This shaft takes the motor's torque from a keyed gear and hands it to three crank gears. Datum: underside of its lower bearing, z = 0, up positive.

- Lower bearing: 6 × 15 × 5, z = 0 to 5; comes with the shaft.
- Keyed gear: 9 mm bore, z = 6 to 18, key 3 × 3 × 10. Its teeth push sideways with about 80 N at z = 15.
- Crank gears: three, 36 teeth, module 0.8, on a 21.6 mm radius, z = 21.2 to 26.2. They turn twice while, measured against their carrier, this shaft turns four times.
- Upper bearing: 8 × 16 × 5, z = 27.7 to 32.7. It stays in the reducer when the shaft is pushed in from below, blind.

Peak torque 1.0 N m, 3,000 rpm, in grease. Some end float is allowed; clamping the bearings endwise is not. 300 a year.

A two-to-one step onto 36 teeth needs 18 teeth, and 18 of module 0.8 fit the 21.6 mm centres. Their root is 12.4 mm across. A separate pinion keyed on a 9 mm shaft would have only 0.3 mm of metal over its keyway, so the pinion is cut in one with the shaft. The shaft is turned from 16MnCr5, hobbed, carburised and ground.

The teeth are 6 mm wide to cover the 5 mm gears. Their upper ends are bevelled by 0.6 mm, so that they find the three gears when the shaft is pushed in blind.

The lower journal is a light press at 6.005 mm. The upper one, 7.99 mm, slides into the bearing that stays behind, and its shoulder stops 0.3 mm short, so heat cannot clamp the pair. A 12 mm shoulder at z = 18 places the keyed gear. Beside the 1.8 mm keyway a 7.2 mm core carries 1.0 N m at about 14 MPa.

The model, in CadQuery:

```python
"""Centre shaft. Its pinion drives the three crank gears.

The shaft is built from the brief's datum. Names that begin with Z_ are heights above the bench that the whole drive stands on; the datum lies at 87 there.
"""

from math import acos, cos, pi, radians, sin, tan
import cadquery as cq

MOUTH = 0.3  # chamfer at the lower end of the lower journal
EDGE = 0.5  # chamfer of turned edges and lead-ins
JOURNAL_PRESS = 0.005
END_FLOAT = 0.3  # of the centre shaft: each of its bearings has one ring tight and one free to slide
Z_MOTOR = 80  # motor's mounting face
Z_CARRIER = 147  # underside of the carrier's upper plate, over the reducer's two discs
NEEDLE_BEARING = (12, 16, 10)  # HK1210
TIP_BEARING = (8, 16, 5)  # 688
CENTRE_BEARING = (6, 15, 5)  # 696
DISC_T = NEEDLE_BEARING[2]
DISC_GAP = 0.1
ROOM_H = 2 * DISC_T + 3 * DISC_GAP
Z_ROOM = Z_CARRIER - ROOM_H
MODULE, PRESSURE_ANGLE, BACKLASH, TOOTH_LEAD_IN = 0.8, 20, 0.02, 0.6
SUN_TEETH = 18
CENTRE_JOURNAL_D = CENTRE_BEARING[0] + JOURNAL_PRESS
HOLD_T = 13
TIP_SEAT_DEPTH = 6
Z_HOLD = Z_ROOM - HOLD_T
CRANK_GEAR_TOP = -HOLD_T - 0.5
MOTOR_SHAFT_L = 25
KEY_W = 3
KEY_L = 10
KEY_SHAFT_DEPTH = 1.8
TRANSFER_HUB_L = 6
TRANSFER_T = 6
GEAR_PLAY = 0.01
TRANSFER_L = TRANSFER_HUB_L + TRANSFER_T
Z_TRANSFER = Z_MOTOR + MOTOR_SHAFT_L - TRANSFER_L
Z_KEY = Z_TRANSFER + TRANSFER_L / 2
POCKET_Z = 12
Z_CENTRE = Z_MOTOR + POCKET_Z - CENTRE_BEARING[2]
CENTRE_GEAR_D, CENTRE_SHOULDER_D, CENTRE_COLLAR_D, SUN_T = 9, 12, 10, 6
CENTRE_TIP_D = TIP_BEARING[0] - GEAR_PLAY
SUN_Z = Z_ROOM + CRANK_GEAR_TOP - SUN_T - Z_CENTRE
CENTRE_L = Z_HOLD + TIP_SEAT_DEPTH - Z_CENTRE
CENTRE_TIP_Z = CENTRE_L - TIP_BEARING[2] - END_FLOAT


def turned(rows):
    """Rows are the corners of a turned section: (diameter, z)."""
    return cq.Workplane("XZ").polyline([(d / 2, z) for d, z in rows]).close().revolve(360, (0, 0), (0, 1))


def gear_outline(teeth, z, backlash=BACKLASH):
    """An involute spur gear with a tooth on +x."""
    pitch_r = MODULE * teeth / 2
    base_r, root_r, tip_r = pitch_r * cos(radians(PRESSURE_ANGLE)), pitch_r - 1.25 * MODULE, pitch_r + MODULE
    involute = lambda r: tan(acos(base_r / r)) - acos(base_r / r)
    half_angle = lambda r: (pi * MODULE / 2 - backlash) / (2 * pitch_r) + involute(pitch_r) - involute(max(r, base_r))

    def flank(r, side, tooth):
        angle = 2 * pi * tooth / teeth + side * half_angle(r)
        return r * cos(angle), r * sin(angle)

    outline = cq.Workplane("XY", origin=(0, 0, z)).moveTo(*flank(root_r, -1, 0))
    for k in range(teeth):
        outline = (
            outline.lineTo(*flank(base_r, -1, k))
            .threePointArc(flank(pitch_r, -1, k), flank(tip_r, -1, k))
            .threePointArc(flank(tip_r, 0, k), flank(tip_r, 1, k))
            .threePointArc(flank(pitch_r, 1, k), flank(base_r, 1, k))
            .lineTo(*flank(root_r, 1, k))
            .threePointArc(flank(root_r, 0, k + 0.5), flank(root_r, -1, k + 1))
        )
    return outline.close()


def tooth_lead_in(teeth, z):
    """The ring that is turned off the upper ends of teeth that slide into mesh."""
    tip_d = MODULE * (teeth + 2)
    return turned([(tip_d - 2 * TOOTH_LEAD_IN, z), (tip_d + 2, z - TOOTH_LEAD_IN - 1), (tip_d + 2, z)])


CENTRE_SEAT_Z = Z_TRANSFER + TRANSFER_L - Z_CENTRE
CENTRE_SECTION = [
    (0, CENTRE_L), (CENTRE_TIP_D, CENTRE_L), (CENTRE_TIP_D, CENTRE_TIP_Z), (CENTRE_COLLAR_D, CENTRE_TIP_Z), (CENTRE_COLLAR_D, SUN_Z), (CENTRE_SHOULDER_D, SUN_Z),
    (CENTRE_SHOULDER_D, CENTRE_SEAT_Z), (CENTRE_GEAR_D - GEAR_PLAY, CENTRE_SEAT_Z), (CENTRE_GEAR_D - GEAR_PLAY, CENTRE_BEARING[2]),
    (CENTRE_JOURNAL_D, CENTRE_BEARING[2]), (CENTRE_JOURNAL_D, 0), (0, 0)]


def keyway(d, z):
    """A closed keyway on +x, for a key of DIN 6885 A."""
    return (
        cq.Workplane("YZ", origin=(d / 2 - KEY_SHAFT_DEPTH, 0, z))
        .slot2D(KEY_L, KEY_W, 90)
        .extrude(KEY_W)
    )


shaft = (
    turned(CENTRE_SECTION)
    .edges("%CIRCLE")
    .filter(lambda e: abs(e.Center().z - CENTRE_BEARING[2]) < 0.01 and e.radius() > CENTRE_JOURNAL_D / 2 + 0.1)
    .chamfer(EDGE)
    .faces(">Z").edges().chamfer(EDGE)
    .faces("<Z").edges().chamfer(MOUTH)
)

result = (
    shaft
    .union(gear_outline(SUN_TEETH, SUN_Z).extrude(SUN_T))
    .cut(tooth_lead_in(SUN_TEETH, SUN_Z + SUN_T))
    .cut(keyway(CENTRE_GEAR_D, Z_KEY - Z_CENTRE))
)
```
